- Closes the front of a spraying drone's frame, between two flat decks 110 mm apart.
- Datum: middle of the beam's front face; y across, z up.
- Decks: M5 screws from above and below, 14 mm behind the front face, at y = ±45 and ±135.
- Two battery sockets stand behind it. Each is held by two M5 screws put in from the front, at y = ±66.2 and ±102.2, z = −10. Plugging in a pack pushes a socket down with up to 200 N, 81 mm behind the front face. The screws hold it by two round feet, 11 mm across, that stand against the beam.
- Leads pass forward through three grommets that fit 22 mm holes, at y = −32, 0 and 32, z = 32.
- A foam half ring, 56 to 70 mm in radius about y = 0, z = 55, sticks to the front face.
- Outdoors, hosed down, exposed to fertiliser.
- 120 a year.

The beam needs threads at top and bottom but only a thin wall between them, so I make it a channel. A 6061 extrusion gives that section, and each piece then needs only sawing to 324 mm, drilling and tapping. It is black anodised against the fertiliser.

The flanges are 7 mm thick, which gives each M5 screw a thread of 1.4 diameters. They are 25 mm deep, so the holes 14 mm behind the face keep 8.5 mm of metal behind them. The web is 3.5 mm thick. Its front is flat for the foam.

The channel opens to the rear, so the sockets' feet can reach the web. The cable holes end 5 mm below the upper flange, clear of the 3 mm inside radius. The socket screws pass through plain 5.5 mm holes. The 200 N push acts 77.5 mm behind the web, so it tips each of a socket's two feet with 7.75 N m. Over the foot's edge, 5.5 mm from the screw's axis, that pulls each screw with 1.4 kN; an M5 button head screw in A2-70 bears about 5 kN. Round each foot the web bends at about 6 × 7750 / (2π × 5.5 × 3.5²) = 110 MPa, under half the 240 MPa at which 6061-T6 yields.

CAD program (CadQuery, mm):

```python
"""Front beam."""

import cadquery as cq

SIDES = (1, -1)

CLEAR = {3: 3.4, 4: 4.5, 5: 5.5, 6: 6.6, 8: 9}
ARM_Z = 680
FRAME_H = 110
BEAM_W, BEAM_WEB, BEAM_FLANGE, BEAM_SCREW = 25, 3.5, 7, 14
CROSS_BEAM_L, CROSS_BEAM_SCREWS = 324, (-135, -45, 45, 135)
WEB_PORT_D, WEB_PORTS = 22, [(y, 32) for y in (-32, 0, 32)]  # cable holes: y, z
BATTERY_W = 160
BATTERY_PLAY = 0.4
RAIL_T = 7.94
BATTERY_Y = (RAIL_T + BATTERY_PLAY + BATTERY_W) / 2
SOCKET_Z = 670
SOCKET_SCREW = 18


def beam_section():
    """A channel whose back lies on x = 0; it opens toward -x."""
    high = FRAME_H / 2
    low = high - BEAM_FLANGE
    return cq.Workplane("XZ").polyline([
        (0, high), (-BEAM_W, high), (-BEAM_W, low), (-BEAM_WEB, low),
        (-BEAM_WEB, -low), (-BEAM_W, -low), (-BEAM_W, -high), (0, -high),
    ]).close()


SOCKET_SCREWS = [(j * BATTERY_Y + i * SOCKET_SCREW, SOCKET_Z - ARM_Z) for j in SIDES for i in SIDES]

beam = beam_section().extrude(CROSS_BEAM_L / 2, both=True)
beam = beam.edges("|Y").edges(">>X[1]").fillet(3)  # inside corners, web to flange
beam = beam.edges("|Y and (<X or >X)").fillet(1)

beam = (
    beam.faces(">Z").workplane(origin=(0, 0, 0))
    .pushPoints([(-BEAM_SCREW, y) for y in CROSS_BEAM_SCREWS])
    .hole(5)
)
for d, spots in ((WEB_PORT_D, WEB_PORTS), (CLEAR[5], SOCKET_SCREWS)):
    beam = beam.faces(">X").workplane(origin=(0, 0, 0)).pushPoints(spots).hole(d, BEAM_WEB + 3)

result = beam
```
